The main switch and two key switches sit in a machine's front pillar, where people and trolleys pass. Nobody should knock the switch off by accident.

Measure x and z from the lower left corner of the pillar's opening, and depth from its front face. The opening is 104 wide and 153 high, in 1.5 mm sheet. The main switch has a 66 mm square plate, a 48 mm body reaching 34 mm behind it, and two M4 screws at opposite corners, 27 mm each way from its centre. Its knob stands 30 mm proud of the mounting face. Put its centre at x = 52, z = 110. The key switches need 16 mm holes, have 22 mm heads, and go at x = 52, z = 44 and 16.

The switch carries 380 V, so the metal around it needs its own M5 earth point. 150 a year.

Sinking the switches into the pillar protects them without an extra guard. The mounting face lies 32 mm deep, so the 30 mm knob ends 2 mm behind the pillar's front.

All three switches sit in the pillar's upper half, for their height. The opening starts 753 mm above the floor, which puts the main switch's centre at 753 + 110 = 863 mm and the key switches at 797 and 769 mm. IEC 60204-1 wants a main switch's handle between 600 and 1900 mm and other hand-operated controls no lower than 600. In the middle of the lower half, with the opening starting at 388 mm, they would be at 498, 432 and 404 mm, so 102, 168 and 196 mm short. The lower half ends at 737 mm; an opening 196 mm further up would end there too, with no sheet left above it. The pillar's designer is asked to cut the opening in the upper half, from 753 to 906 mm, between the pillar's seam at 738 and the keyboard shelf's support at 914, and to leave the lower half whole.

With the hood open a hand can reach behind the pillar there, so the main switch's terminals need a cover. The switch's designer is asked for a finger-safe one that clips on and is no wider than the 48 mm body, so that it passes the box's hole with the switch.

The box is one piece of 1.5 mm steel, laser cut with four walls bent forward. Its walls stand just outside the opening, 107 x 156 mm over all, and end against the back of the pillar's sheet, where they are welded. That hides the walls' cut edges.

The floor has a 49 mm hole for the switch body, two holes for pressed-in M4 nuts and two of 16.3 mm for the key switches. The nuts let the switch be changed from the front. The earth stud's hole is in the top wall, 15 mm in front of the floor, clear of the switch bodies. The 12 mm stud ends at 906 + 12 = 918 mm, 2 mm below the body of the pillar's USB hub, so the earth wire and its nut go on before the hub is snapped in.

The part in build123d (millimetres):

```python
"""Isolator box, drawn where it stands in the machine: x to the right, y to the rear, z up from the floor.
The opening's lower left corner is at x = 606, z = 753; the pillar's front face is at y = -840."""

from build123d import *

CLINCH = {4: (5.4, 7.9, 2), 5: (6.4, 8.7, 2), 6: (8.7, 11, 4)}  # shank, body and its height
STUD = (5, 12)
HALF_DEPTH = 840
SKIN = 1.5
RECESS_X = (606, 710)
RECESS_Z = (753, 906)  # in the pillar's upper half, so that every switch is above 600
RECESS_DEEP = 32
ISOLATOR_Z = 863
KEY_Z = (797, 769)
RIGHT = (1, 0, 0)
BACK = (0, 1, 0)
FRONT = (0, -1, 0)
UP = (0, 0, 1)
CUT, BOTH, FOOTED = Mode.SUBTRACT, (-1, 1), (Align.CENTER, Align.CENTER, Align.MIN)


def grid(xs, ys, zs):
    listed = lambda v: v if isinstance(v, (list, tuple)) else [v]
    return [(x, y, z) for x in listed(xs) for y in listed(ys) for z in listed(zs)]


def facing(points, way):
    """A place at each point, with its z along way."""
    return [Plane(p, x_dir=BACK if abs(way[0]) == 1 else RIGHT, z_dir=way).location for p in points]


def across(axis, at):
    """The sketch plane square to an axis; its coordinates are y z, x z or x y."""
    return {"x": Plane.YZ.offset(at), "y": Plane.XZ.offset(-at), "z": Plane.XY.offset(at)}[axis]


def outline(plane, corners):
    """A closed sketch; a corner with a third number is rounded by it."""
    with BuildSketch(plane) as sketch:
        Polygon(*[c[:2] for c in corners], align=None)
        for c in corners:
            if len(c) > 2 and c[2]:
                fillet(sketch.vertices().sort_by_distance((c[0], c[1], 0))[0], c[2])
    return sketch.sketch


def oblong(u, v, r=0):
    return [(u[0], v[0], r), (u[1], v[0], r), (u[1], v[1], r), (u[0], v[1], r)]


def prism(axis, span, corners, mode=Mode.ADD):
    extrude(outline(across(axis, min(span)), corners), abs(span[1] - span[0]), dir={"x": RIGHT, "y": BACK, "z": UP}[axis], mode=mode)


def block(x, y, z, mode=Mode.ADD, r=0, axis="z"):
    """A box between pairs of coordinates; r rounds its edges along the axis."""
    span, u, v = {"x": (x, y, z), "y": (y, x, z), "z": (z, x, y)}[axis]
    prism(axis, span, oblong(sorted(u), sorted(v), r), mode)


def rods(points, way, d, length, mode=Mode.ADD):
    with Locations(*facing(points, way)):
        Cylinder(d / 2, length, align=FOOTED, mode=mode)


def holes(points, way, d, depth):
    rods(points, way, d, depth, CUT)


def bend(start, end, out, up, t, leg=0):
    """A square bend of inner radius t on the edge start-end of a sheet's outer face, which ends toward out; a leg rises from it."""
    start, end, out, up = (Vector(v) for v in (start, end, out, up))
    with BuildSketch(Plane(start, x_dir=out, z_dir=out.cross(up))) as section:
        with Locations((0, 2 * t)):
            Circle(2 * t)
            Circle(t, mode=CUT)
        Rectangle(2 * t, 2 * t, align=Align.MIN, mode=Mode.INTERSECT)
        if leg:
            with Locations((t, 2 * t)):
                Rectangle(t, leg - 2 * t, align=Align.MIN)
    extrude(section.sketch, (end - start).length, dir=(end - start).normalized())


def open_box(x, y, z, t, up, leg):
    """A tray: a floor between x, y and z, of which one pair is its thickness, with four walls along up."""
    spans, axes = [x, y, z], (RIGHT, BACK, UP)
    n = [abs(v) for v in up].index(1)
    inner = [span if k == n else (span[0] + 2 * t, span[1] - 2 * t) for k, span in enumerate(spans)]
    block(*inner)
    for k in {0, 1, 2} - {n}:
        for side in (0, 1):
            ends = [[spans[n][up[n] < 0] if i == n else inner[k][side] if i == k else inner[i][end] for i in range(3)] for end in (0, 1)]
            bend(*ends, Vector(axes[k]) * (2 * side - 1), up, t, leg)


BOX_STUD = (RECESS_X[0] + 24, -HALF_DEPTH + 17, RECESS_Z[1])
RECESS_MID, RECESS_FLOOR = sum(RECESS_X) / 2, -HALF_DEPTH + RECESS_DEEP
ISOLATOR_POINTS = [(RECESS_MID + s * 27, RECESS_FLOOR, ISOLATOR_Z + s * 27) for s in BOTH]

with BuildPart() as box:
    grown = lambda span: (span[0] - SKIN, span[1] + SKIN)
    open_box(grown(RECESS_X), (RECESS_FLOOR, RECESS_FLOOR + SKIN), grown(RECESS_Z), SKIN, FRONT, RECESS_DEEP)
    holes([(RECESS_MID, RECESS_FLOOR, ISOLATOR_Z)], BACK, 49, SKIN)
    holes(ISOLATOR_POINTS, BACK, CLINCH[4][0], SKIN)
    holes(grid(RECESS_MID, RECESS_FLOOR, KEY_Z), BACK, 16.3, SKIN)
    holes([BOX_STUD], UP, STUD[0], SKIN)

result = box.part
```
